- Stops the two tracks of a mower from spreading at the rear, and stiffens the battery tray above it.
- Spans two frame walls, 600 mm apart inside, 5 mm thick.
- Datum: tray underside, in the plane of the braces that stand on the walls' outer faces.
- Below: the mower deck rises to 52 mm under the datum.
- Under the tray are screw heads of 9.5 mm diameter at 235 mm either side of the centre, 9 mm ahead of the brace plane and 41 mm behind it; a driver must reach them from below.
- Load: at a 3 g bump each track lifts with 2,350 N, 88 mm outside its wall. Half of that moment comes here, 103 N m at each end.
- Wet grass and mud; 400 a year.

The moment bends the member in the vertical plane, so height counts, and the deck leaves 52 mm. A folded angle with a 40 mm leg keeps 12 mm clear of it.

In 4 mm S235 with a 32 mm foot, the angle alone has a section modulus of about 1,560 mm³ at its upper edge: 103,000 / 1,560 = 66 MPa. The tray welded along that edge lowers it further. On the leg's front face this weld leaves 20 mm free at each front screw, whose head comes within 2.25 mm of the leg.

The leg stands in the plane of the outer braces, so the moment passes straight through the wall instead of twisting it. The foot points rearward and ends 30 mm behind that plane, ahead of the rear screw heads.

It is laser-cut and folded once. Tabs 20 mm long run through both walls and are welded flush. They only locate the angle: alone, at 4 x 20 mm, they would see 103,000 / 267 = 386 MPa, and S235 yields at 235 MPa. So the angle's ends are also fillet-welded to the walls' inner faces, along the whole leg and foot.

The part in FreeCAD (millimetres):

```python
"""Rear crossmember. Angle under the tray; with the rear braces it keeps the tracks from spreading.

z = 0 is the tray's underside; y = 0 is the leg's front face, 2 mm ahead of the braces' plane, and +y points rearward.
"""

import math
import FreeCAD as App
import Part
from FreeCAD import Vector

PLATE = 4
WALL = 5
TAB_L = 20
FRAME_X = 305
FRAME_IN = FRAME_X - WALL
REAR_CROSS_H, REAR_CROSS_W, REAR_TAB_Z = 40, 32, 299
TRAY_Z = 315

# Folded section, with an inside bend radius of one plate thickness
r_in, r_out = PLATE, 2 * PLATE
bend_y, bend_z = r_out, r_out - REAR_CROSS_H


def at(y, z):
    """Point of the section, on the member's left end."""
    return Vector(-FRAME_IN, y, z)


def bend(r):
    """Quarter arc of the fold, from the leg to the flange."""
    d = r * math.sqrt(0.5)
    return Part.Arc(at(bend_y - r, bend_z), at(bend_y - d, bend_z - d), at(bend_y, bend_z - r)).toShape()


section = Part.Wire([
    Part.makeLine(at(0, 0), at(0, bend_z)),
    bend(r_out),
    Part.makeLine(at(bend_y, -REAR_CROSS_H), at(REAR_CROSS_W, -REAR_CROSS_H)),
    Part.makeLine(at(REAR_CROSS_W, -REAR_CROSS_H), at(REAR_CROSS_W, PLATE - REAR_CROSS_H)),
    Part.makeLine(at(REAR_CROSS_W, PLATE - REAR_CROSS_H), at(bend_y, PLATE - REAR_CROSS_H)),
    bend(r_in),
    Part.makeLine(at(PLATE, bend_z), at(PLATE, 0)),
    Part.makeLine(at(PLATE, 0), at(0, 0)),
])
member = Part.Face(section).extrude(Vector(2 * FRAME_IN, 0, 0))

tabs = Part.makeBox(2 * FRAME_X, PLATE, TAB_L, Vector(-FRAME_X, 0, REAR_TAB_Z - TRAY_Z - TAB_L / 2))

result = member.fuse(tabs).removeSplitter()
Part.show(result)
```
